Four uprights carry the cabinet of a service robot between two horizontal plates whose facing sides are 653 mm apart, each with a 6.6 mm hole on every upright's axis. The uprights' axes are 280 mm apart across the robot. A shelf fits between the uprights, against their inner sides 260 mm apart, with a 5.5 mm hole for each, 356 mm above the lower plate. A panel lies on the front of the two front ones, with 5.5 mm holes on their axes at 131 and 401 mm. A person pushing at the hood loads each upright with about 125 N along its length; the outer skins take the shear. Disinfectant may drip on them. 800 pieces a year.

Stock bar already has the faces that shelf and panel need. I saw 20 mm square 6063 aluminium to 653 mm and drill and tap it in a jig, with no milling. Half of 20 mm puts the inner faces at the shelf's 260 mm, and aluminium doesn't rust when it is dripped on. A disinfectant with chlorine can pit it, but a solid bar under 125 N has metal to spare.

Each end is tapped M6, 15 mm deep, on the axis, with 7 mm of metal left on every side. The cross holes are M5 right through: one across the robot at 356 mm for the shelf, two fore and aft at 131 and 401 mm for the panel. Because they go through, one piece serves left and right, front and rear; at the rear two holes stay empty.

Buckling is no concern: a pin-ended bar of this section holds over 20 kN, against 125 N.

The model, in CadQuery:

```python
"""Post."""

import cadquery as cq

PITCH = {3: 0.5, 4: 0.7, 5: 0.8, 6: 1.0}
FLOOR_T = 6
TOP_T = 5
PILLAR_L, POST_L = 186, 653
Z_FLOOR = 72  # levels are above the ground; the post stands on Z_TOP, the lower plate's upper side
Z_BAY = Z_FLOOR + FLOOR_T
Z_ROOF = Z_BAY + PILLAR_L
Z_TOP = Z_ROOF + TOP_T
PILLAR_TAP = 15
POST = 20
Z_SHELF_SCREW = 625
PLATE_SCREW_Z = (400, 670)


def half_section(*points):
    """Half section of a round piece, as (radius, z)."""
    return cq.Workplane("XZ").polyline(points).close()


def tapped(d, depth):
    """A blind tapped hole that goes down from z = 0, drilled three pitches deeper."""
    core, floor = (d - PITCH[d]) / 2, depth + 3 * PITCH[d]
    section = half_section((0, 0), (d / 2, 0), (d / 2, -depth), (core, -depth), (core, -floor), (0, -floor - 0.6 * core))
    return section.revolve(360, (0, 0, 0), (0, 1, 0))


end_tap = tapped(6, PILLAR_TAP)
shelf_hole = cq.Workplane("YZ").center(0, Z_SHELF_SCREW - Z_TOP).circle(5 / 2).extrude(POST, both=True)
plate_holes = (
    cq.Workplane("XZ")
    .pushPoints([(0, z - Z_TOP) for z in PLATE_SCREW_Z])
    .circle(5 / 2)
    .extrude(POST, both=True)
)

post = (
    cq.Workplane("XY")
    .rect(POST, POST)
    .extrude(POST_L)
    .edges("|Z")
    .fillet(1)
    .cut(end_tap.translate((0, 0, POST_L)))
    .cut(end_tap.rotate((0, 0, 0), (1, 0, 0), 180))
    .cut(shelf_hole)
    .cut(plate_holes)
)

result = post
```
